- Bearing face at each outer end of a grab's hinge, between a shell's hub and the cap of the hinge pin; 160 a year.
- Pin: 49.8 mm across. Cap: 98 mm across.
- Hub: 120 mm across, with a 50 mm bore in its bush.
- From the hub's face to the cap there are 5.5 mm. A 2 mm stainless shim ring, 75 mm across, lies against the cap and fills part of that, and 0.5 mm must remain as play.
- Hub and cap are both stainless steel.
- The shell swings about 54° and back in each cycle, slowly.
- End thrust: up to 1.7 kN, if one splayed rod takes its shell's whole push.
- Wet grain and washing; grease cannot be relied on.

Stainless rubbing on stainless galls, so the ring between them is phosphor bronze, which also stands the wet. The gap fixes the thickness: 5.5 − 2 − 0.5 = 3 mm, a stock sheet size, so the washer is laser cut and needs no machining on its faces.

The bore is 51 mm, loose on the pin, because the washer only takes end load and must not bind if the hub sits slightly askew. The outside is 90 mm. That stays under the 98 mm cap, so the edge is covered and cannot catch. The ring has 4,300 mm² of face against the hub, and 1.7 kN gives 0.4 MPa there. The shim is only 75 mm across, so on that side 2,400 mm² carry 0.7 MPa, still low enough to run nearly dry at this speed. When it wears, a thicker shim restores the play.

The model, in build123d:

```python
"""Thrust washer."""

from build123d import *

HINGE_D = 50


def steps(start, *runs):
    """Corners (diameter, z) of a row of cylinders, each given as (diameter, z where it ends)."""
    ends = [start] + [z for _, z in runs]
    return [(d, z) for k, (d, _) in enumerate(runs) for z in ends[k:k + 2]]


def half_section(outside, inside=None, lead=0.5):
    """Sketch of a round piece from its outer and inner corners (diameter, z), with a lead-in chamfer on each square edge."""
    inside = inside or [(0, outside[0][1]), (0, outside[-1][1])]
    corners = [Vector(d / 2, z) for d, z in outside + inside[::-1]]
    corners = [p for p, q in zip(corners, corners[1:] + corners[:1]) if (p - q).length > 1e-6]
    points = []
    for a, p, b in zip(corners[-1:] + corners, corners, corners[1:] + corners[:1]):
        u, v = (p - a).normalized(), (b - p).normalized()
        square = u.cross(v).Z > 0.98 and p.X > 0 and min((p - a).length, (b - p).length) > 2.2 * lead > 0
        points += [p - u * lead, p + v * lead] if square else [p]
    with BuildSketch(Plane.XZ) as sketch:
        Polygon(*[(p.X, p.Y) for p in points], align=None)
    return sketch.sketch


bore = HINGE_D + 1
d = 90
length = 3
lead = 0

with BuildPart() as part:
    revolve(half_section(steps(0, (d, length)), steps(0, (bore, length)), lead), Axis.Z)

result = part.part
```
